- Carries hot water from the bottom of a coffee boiler up into the funnel that holds the grounds.
- Datum: the upper face of the funnel's floor.
- The floor is 0.8 mm aluminium sheet, flat to 18 mm across, with a central 12.2 mm hole. The joint must be tight and permanent, without welding or brazing.
- The boiler's floor lies 58.1 mm below the datum and is about 100 mm across flats. The tube must end 3 to 8 mm above it: nearer chokes the flow, further wastes water.
- A sieve lies 11 mm above the datum.
- Up to 1.5 bar and 120 °C; food contact.
- Yearly need: 200,000.

Drawn tube of aluminium 1050-H14, 12 mm outside with a 1 mm wall, is sawn to length. The alloy is soft enough to be formed cold at the joint, and matches the funnel.

The tube ends 53 mm below the datum, 5.1 mm above the boiler's floor and near the middle of the allowed range. Some 40 ml of water stays below its mouth and keeps the hot floor wet.

Swaging makes the joint. A bead, 14 mm across and two walls high, bears on the underside of the sheet. The neck is swelled to fill the 12.2 mm hole, and the end is flared to 15 mm above it. The sheet is gripped from both sides. The flare stands only 0.8 mm high, well clear of the sieve.

The part in CadQuery (millimetres):

```python
"""Funnel tube. Swaged into the cone's floor: a bead below it, a flare above."""

import cadquery as cq

FUNNEL_T = 0.8
FUNNEL_L = 100
CUP_H = 36
CONE_H = 11
TUBE_D, TUBE_T, TUBE_HOLE, FLARE_D, SWAGE_D = 12, 1, 12.2, 15, 14
TUBE_Z = -CUP_H - CONE_H
TUBE_L = FUNNEL_L + TUBE_Z


outer, inner, neck, under = TUBE_D / 2, TUBE_D / 2 - TUBE_T, TUBE_HOLE / 2, -FUNNEL_T
swage, bead, top = SWAGE_D / 2, under - 2 * TUBE_T, 0.8 * TUBE_T

tube = (
    cq.Workplane("XZ")
    .moveTo(inner, -TUBE_L)
    .lineTo(outer, -TUBE_L)
    .lineTo(outer, bead)
    .lineTo(swage - 0.9, bead)
    .tangentArcPoint((swage, bead + 0.9), relative=False)
    .lineTo(swage, under - 0.5)
    .tangentArcPoint((swage - 0.5, under), relative=False)
    .lineTo(neck, under)
    .lineTo(neck, 0)
    .lineTo(FLARE_D / 2, 0)
    .lineTo(FLARE_D / 2, top)
    .lineTo(inner + TUBE_T, top)
    .tangentArcPoint((inner, top - TUBE_T), relative=False)
    .close()
    .revolve(360, (0, 0, 0), (0, 1, 0))
)

result = tube
```
